The turret of a boom truck has two upright steel cheeks, 20 mm thick and 262 mm apart, which must act together when the boom pushes sideways on one of them. Two ties join them; measured from the slewing axis at the top of the turret's base plate, their axes lie 424 mm aft and 652 mm up, and 234 mm aft and 271 mm up, and nothing else comes within 90 mm of either. The side force, from wind, slope and slewing, is taken as 5 kN at the boom's pin, 850 mm above the base; 240 ties are needed a year.

Plain tension is no problem here. What counts is that the tie holds the cheeks square to itself, so it needs bending stiffness and a firm joint at each end.

I choose round S355 tube, 90 mm across with a 12 mm wall. The side force makes 5 kN x 0.85 m = 4.25 kNm at the base. Even if one tie took all of that, it would bear about 84 MPa.

The tube runs right through both cheeks. At 318 mm it is 16 mm longer than the 302 mm over their outsides, so 8 mm stands out at each end for a fillet weld all round, where the torch has free access. A round section also needs no turning to line up. It is sawn square at both ends and painted with the turret.

The part in CadQuery (millimetres):

```python
"""Tie tube, along y; the origin is at the middle of its own axis, not on the slewing axis."""

import cadquery as cq

CHEEK_T = 20
CHEEK_GAP = 262
CHEEK_OUT = CHEEK_GAP + 2 * CHEEK_T
TIE = (90, 12)

diameter, wall = TIE
length = CHEEK_OUT + 2 * 8

result = (
    cq.Workplane("XZ")
    .circle(diameter / 2)
    .circle(diameter / 2 - wall)
    .extrude(length / 2, both=True)
)
```
